Design the right-hand side wall of a cantilever arm, open below. Measure forward from the root plate and up from the centre of a 60 x 40 mm rail tube, 1,507 mm long, which is welded to the wall's inner face.

The root plate spans -130 to +290. Leads enter through it up to +208, and a box below them reaches down to -80. In the nose, a belt wheel of 76 mm diameter turns at 1,455 forward and +110 up. Its tension screw ends at 1,511. A unit that hangs from the rails passes below them, 69 mm in from the wall's outer face.

The roof cover has M4 screws every 350 mm from 44.5 mm along the top edge, 14 mm below it. The nose cover has two, 20 mm behind the tip at +35 and +110.

This wall carries half of 111 kg at 1,300 mm forward, and half the arm's 110 kg. 120 a year.

The bending moment falls from root to tip, and so does the room needed, so the wall tapers. It is 4 mm S235, laser-cut and folded once.

At the root it runs from -110 to +280, inside the root plate and round the leads and the box. At the tip, 1,517 mm out, it runs from -25 to +148. The sloping top edge then passes about 5 mm above the belt wheel.

The root sees 0.71 kN m from the load and 0.41 from the arm itself. A plate 390 mm deep and 4 mm thick has a section modulus of 101,000 mm³, so the stress is 11 MPa. Strength is not the question.

The lower edge is in compression, and nothing closes the arm below. A bare 4 mm edge could buckle sideways, so I fold a 60 mm flange inward along its whole length. It stops 9 mm short of the hanging unit.

Seven M4 threads for the covers are tapped straight into the 4 mm sheet.

The model, in CadQuery:

```python
"""Right arm side. The web lies on z = 0; x runs along the lower edge, whose flange turns in.

The origin is the lower root corner, on the outer face; the lower edge rises 3.2 degrees toward the tip.
ROOT_Z and TIP_Z are heights above the floor; the rail tube's centre is at 1890.
"""

import math
import cadquery as cq

RAIL_30_TOP = 45
LIFT_PAD_SEAT = 13  # height of the milled seat
BEAM_H = 80
SADDLE_T = 20
SADDLE_SEAT = 4
SADDLE_Y = SADDLE_SEAT - LIFT_PAD_SEAT - RAIL_30_TOP
BEAM_BACK = SADDLE_Y - SADDLE_T
BEAM_FRONT = BEAM_BACK - BEAM_H
TRAVERSE_PAD_SEAT = 13
CARRIAGE_T = 12
CARRIAGE_SEAT = 1
CARRIAGE_BACK = BEAM_FRONT - TRAVERSE_PAD_SEAT - RAIL_30_TOP + CARRIAGE_SEAT
ARM_T = 4
ARM_FLANGE = 60
ARM_ROOT = CARRIAGE_BACK - CARRIAGE_T
ARM_TIP = -1740
ARM_L, ROOT_Z, TIP_Z = ARM_ROOT - ARM_TIP, (1780, 2170), (1865, 2038)
BELLY_SLOPE, ROOF_SLOPE = math.atan((TIP_Z[0] - ROOT_Z[0]) / ARM_L), math.atan((ROOT_Z[1] - TIP_Z[1]) / ARM_L)
COVER_L = 1477
COVER_SCREW_PITCH = 350
COVER_SCREW_DROP = 14
NOSE_SCREWS = (20, 60, 135)


def row(pitch, count):
    return [(k - (count - 1) / 2) * pitch for k in range(count)]


def along_belly(forward, height):
    """A point of the arm's side, from its lower root corner, along and above the sloping lower edge."""
    c, s = math.cos(BELLY_SLOPE), math.sin(BELLY_SLOPE)
    return forward * c + (height - ROOT_Z[0]) * s, (height - ROOT_Z[0]) * c - forward * s


COVER_SCREWS = row(COVER_SCREW_PITCH, 5)
COVER_MID = COVER_L / 2 + 6  # along the roof from the root
SIDE_SCREWS = [((COVER_MID + d) * math.cos(ROOF_SLOPE) - COVER_SCREW_DROP * math.sin(ROOF_SLOPE),
                ROOT_Z[1] - (COVER_MID + d) * math.sin(ROOF_SLOPE) - COVER_SCREW_DROP * math.cos(ROOF_SLOPE)) for d in COVER_SCREWS]
SIDE_SCREWS += [(ARM_L - NOSE_SCREWS[0], TIP_Z[0] + h) for h in NOSE_SCREWS[1:]]

# the folded sheet: inside radius ARM_T, outside radius 2 * ARM_T
sheet = (
    cq.Workplane("YZ")
    .moveTo(0, ARM_FLANGE)
    .lineTo(0, 2 * ARM_T)
    .tangentArcPoint((2 * ARM_T, -2 * ARM_T))
    .lineTo(400, 0)
    .lineTo(400, ARM_T)
    .lineTo(2 * ARM_T, ARM_T)
    .tangentArcPoint((-ARM_T, ARM_T))
    .lineTo(ARM_T, ARM_FLANGE)
    .close()
    .extrude(ARM_L + 50)
)

corners = [along_belly(0, ROOT_Z[0] + 10), along_belly(ARM_L, TIP_Z[0] + 10), along_belly(ARM_L, TIP_Z[1]), along_belly(0, ROOT_Z[1])]
side = (
    cq.Workplane("XY")
    .polyline([(corners[0][0], -1), (corners[1][0], -1), corners[1], corners[2], corners[3], corners[0]])
    .close()
    .extrude(ARM_FLANGE)
    .intersect(sheet)
    .pushPoints([along_belly(*p) for p in SIDE_SCREWS])
    .circle(2)
    .cutThruAll()
)

result = side
```
